Lower half of the housing of an earthed 230 V bench mixer. It carries drive, power supply and cover on four bought rubber feet (M4, 10 mm high). Datum: the drive post's axis at bench level, x right, y rearward.

- Cover: plastic; seam at z 49, 248 mm wide, y −250 to 163, dropping at 23° ahead of y −174. Play 0.7 mm at the sides, 1.1 mm at the ends. Its 3.5 mm screws come from below at x ±103, y −143, −51, 44, 139, and at (±86,−224).
- Drive: seat at z 14; M4 at (9,31), (−31,−9), (−42,42); M5 at (±5,0); 16.4 N m.
- Supply: M3, 74 × 62 mm about (44,112).
- Mains inlet, rear: cut-out 27.7 × 32.6 mm at x −62, z 30.5; M3, 40 mm apart.
- Three M4 earth points.
- Sounder, on the control board in the cover: heard through the floor at (68,−221).
- Spilled liquid must run out.
- 2,000 a year.

The base needs seats at many heights, a stiff floor and a metal body for the earth leads. At 2,000 a year I die-cast it in A380, with walls of about 3 mm, 4 mm at the rear, and drill the fixing holes afterwards. Bosses are drafted and hollow from below where they are tall.

The ten cover towers have an 8 mm recess that leaves 3 mm under the screw head. Their 4.7 mm holes give a 3.5 mm screw 0.6 mm of play each way, so the plastic cover can grow. A tongue inside the seam locates it with the play asked for.

The drive sits on pads that make the floor 4 mm thick. Two ribs 5 mm high cross the floor. The supply's bosses end 7 mm above it, and four 4 mm drains let liquid out before it gets that high. The feet stand at x ±102, y 100 and −205. Each side has six flutes.

The model, in CadQuery:

```python
"""Base."""

from math import cos, pi, radians, sin, tan
import cadquery as cq

M3_CLEAR = 3.4
M4_CLEAR = 4.5
M5_CLEAR = 5.5
HALF_W, REAR, NOSE = 124, 163, -250
REAR_R, NOSE_R, BOW = 9, 17, 9
BOTTOM_Z = 10
SEAM_Z = 49
KNEE = -174
SLOPE = 23
WALL = 3
REAR_WALL = 4
REAR_LEAN = 4
SIDE_PLAY, END_PLAY, CASE_HOLE = 0.75, 1.15, 4.7  # of the tongue and the case screws: the cover shrinks and grows more than the base
FLOOR_Z = BOTTOM_Z + WALL
FLUTE_Y, FLUTE_PITCH, FLUTE_W = -4, 47.5, 12
FLUTE_FLOOR = [(9, 109.5), (24, 117.5), (39, 121.7)]  # z, x
FEET = [(x, y) for x in (-102, 102) for y in (100, -205)]
TOWERS = [(x, y, SEAM_Z) for x in (-103, 103) for y in (-143, -51, 44, 139)] + [(x, -224, 28) for x in (-86, 86)]  # case screws
RIBS_Y = (-112, 66)
DRAINS, DRAIN_D = [(x, y) for x in (-100, 100) for y in (-100, 80)], 4
INLET_X = -62
INLET_Z = 30.5
INLET_CUT = (27.7, 32.6)
INLET_HOLES = 40
SUPPLY_AT, SUPPLY_Z, SUPPLY_HOLES = (44, 112), 20, (74, 62)  # a 50 W unit, on bosses higher than the ribs; screws may enter it by 2
EARTHS, EARTH_Z = [(-88, 88), (-34, 149), (-30, -140)], 21  # for the inlet, the supply and the deck
SOUND_HOLES = (68, -221)
PAD_Z = FLOOR_Z + 1
POST_D = 20
POST_HOLES = 10
BRACKET_NUTS = [(9, 31), (-31, -9), (-42, 42)]


def level(side, rear, nose, z, knee=KNEE, slope=SLOPE):
    """The housing's outline, set in by side, rear and nose: a flat face behind the knee and a sloping one ahead of it."""
    w, tip = HALF_W - side, (NOSE + nose - knee) / cos(radians(slope))
    outline = (
        cq.Workplane("XY", origin=(0, 0, z))
        .polyline([(-w, knee), (w, knee), (w, REAR - rear), (-w, REAR - rear)])
        .close()
    )
    flat = cq.Face.makeFromWires(outline.val())
    flat = flat.fillet2D(REAR_R - rear, [v for v in flat.Vertices() if v.Center().y > knee + 1])
    normal = (0, -sin(radians(slope)), cos(radians(slope)))
    outline = (
        cq.Workplane(cq.Plane((0, knee, z), (1, 0, 0), normal))
        .moveTo(w, 0)
        .lineTo(-w, 0)
        .lineTo(-w, tip + BOW)
        .threePointArc((0, tip), (w, tip + BOW))
        .close()
    )
    sloping = cq.Face.makeFromWires(outline.val())
    sloping = sloping.fillet2D(NOSE_R - nose, [v for v in sloping.Vertices() if v.Center().y < knee - 1])
    faces = [flat, sloping]
    return faces, cq.Wire.assembleEdges([e for f in faces for e in f.Edges() if abs(e.Center().y - knee) > 1])


def hull(*levels):
    """The smooth solid through several levels."""
    faces, wires = zip(*(level(*row) for row in levels))
    sides = cq.Workplane(obj=cq.Solid.makeLoft(list(wires))).faces("not |Z").vals()
    shell = cq.Shell.makeShell([*sides, *faces[0], *faces[-1]])
    return cq.Workplane(obj=cq.Solid.makeSolid(shell).fix()).clean()


def lean(z):
    return (SEAM_Z - z) * tan(radians(REAR_LEAN))


def bosses(points, d, height, draft):
    """Drafted bosses or core pins that rise from the bottom and are d across at their tips."""
    root = d / 2 + height * tan(radians(draft))
    cone = cq.Solid.makeCone(root, d / 2, height)
    return cq.Workplane("XY", origin=(0, 0, BOTTOM_Z)).pushPoints(points).eachpoint(lambda loc: cone.moved(loc), True)


def flutes(grow):
    """The six flutes of each side, grown by a wall for their pads."""
    sections = []
    for k, (z, x) in enumerate(FLUTE_FLOOR):
        half = FLUTE_W / 2 + 0.8 * grow - 0.5 * k
        h = z + k * grow / 2
        sections.append(
            cq.Wire.makePolygon(
                [
                    cq.Vector(x - grow, -half, h),
                    cq.Vector(x + 8, -half - 5, h),
                    cq.Vector(x + 8, half + 5, h),
                    cq.Vector(x - grow, half, h),
                ],
                close=True,
            )
        )
    flute = cq.Solid.makeLoft(sections)
    return cq.Workplane("XY").newObject(
        [
            flute.moved(cq.Location(cq.Vector(0, FLUTE_Y + (k - 2.5) * FLUTE_PITCH, 0), cq.Vector(0, 0, 1), turn))
            for k in range(6)
            for turn in (0, 180)
        ]
    )


def supply_screws():
    return [(SUPPLY_AT[0] + s * SUPPLY_HOLES[0] / 2, SUPPLY_AT[1] + t * SUPPLY_HOLES[1] / 2) for s in (-1, 1) for t in (-1, 1)]


def post_screws():
    return [(s * POST_HOLES / 2, 0) for s in (-1, 1)]


INLET_AT = (INLET_X, REAR - lean(INLET_Z), INLET_Z)
INLET = cq.Plane(INLET_AT, (-1, 0, 0), (0, cos(radians(REAR_LEAN)), -sin(radians(REAR_LEAN))))


def inlet_window():
    return cq.Workplane("XY").box(INLET_CUT[0], 4 * WALL, INLET_CUT[1]).translate(INLET_AT)


BASE_HOLES = [(4, FEET + EARTHS), (M4_CLEAR, BRACKET_NUTS), (M5_CLEAR, post_screws()), (M3_CLEAR, supply_screws())]

room = hull(
    (13, lean(FLOOR_Z) + REAR_WALL, 10, FLOOR_Z, KNEE, 0),
    (6.2, lean(29) + REAR_WALL, 6.8, 29, KNEE, 11),
    (3.5, lean(52) + REAR_WALL, 3.9, 52),
)
room = room.cut(flutes(WALL))
for x, y, z in TOWERS:
    room = room.cut(bosses([(x, y)], 12.6, z - BOTTOM_Z, 2))
room = (
    room.cut(bosses(FEET + EARTHS, 10, EARTH_Z - BOTTOM_Z, 3))
    .cut(bosses(supply_screws(), 8, SUPPLY_Z - BOTTOM_Z, 3))
    .cut(bosses(BRACKET_NUTS, 16, PAD_Z - BOTTOM_Z, 10))
    .cut(bosses([(0, 0)], POST_D + 2, PAD_Z - BOTTOM_Z, 10))
)
room = room.newObject([e for wire in room.faces("<Z").val().innerWires() for e in wire.Edges()]).fillet(0.8)
for y in RIBS_Y:
    for width, height, angle in ((3, 5, 87), (4.4, 0.8, 45)):
        top = width / 2 - height / tan(radians(angle))
        rib = (
            cq.Workplane("YZ", origin=(0, y, FLOOR_Z))
            .polyline([(-width / 2, 0), (width / 2, 0), (top, height), (-top, height)])
            .close()
            .extrude(HALF_W, both=True)
        )
        room = room.cut(rib)

base = hull((10, lean(BOTTOM_Z), 7, BOTTOM_Z, KNEE, 0), (3.2, lean(27), 3.2, 27, KNEE, 11), (0, 0, 0, SEAM_Z))
base = base.edges("<Z").filter(lambda e: abs(e.Center().y - KNEE) > 1).fillet(4)
base = base.union(
    hull(*[(SIDE_PLAY + lip, END_PLAY + lip, END_PLAY + lip, SEAM_Z + z) for lip, z in ((1.2, -1), (1.5, 2))])
)  # the tongue that locates the cover
base = base.cut(room).cut(flutes(0)).cut(inlet_window())
for x, y, z in TOWERS:
    base = base.cut(bosses([(x, y)], 8, z - WALL - BOTTOM_Z, 2))
    base = base.cut(bosses([(x, y)], CASE_HOLE, z - BOTTOM_Z, 2))
sound_holes = [(SOUND_HOLES[0] + 5.5 * cos(k * pi / 3), SOUND_HOLES[1] + 5.5 * sin(k * pi / 3)) for k in range(6)]
base = base.cut(bosses(sound_holes, 3, WALL, 3))
base = base.cut(bosses(DRAINS, DRAIN_D, WALL, 3))
for d, places in BASE_HOLES:
    base = base.cut(
        cq.Workplane("XY", origin=(0, 0, BOTTOM_Z)).pushPoints(places).circle(d / 2).extrude(EARTH_Z - BOTTOM_Z)
    )
base = base.cut(
    cq.Workplane(INLET)
    .pushPoints([(-INLET_HOLES / 2, 0), (INLET_HOLES / 2, 0)])
    .circle(M3_CLEAR / 2)
    .extrude((2 * REAR_WALL + 1) / 2, both=True)
)

result = base
```
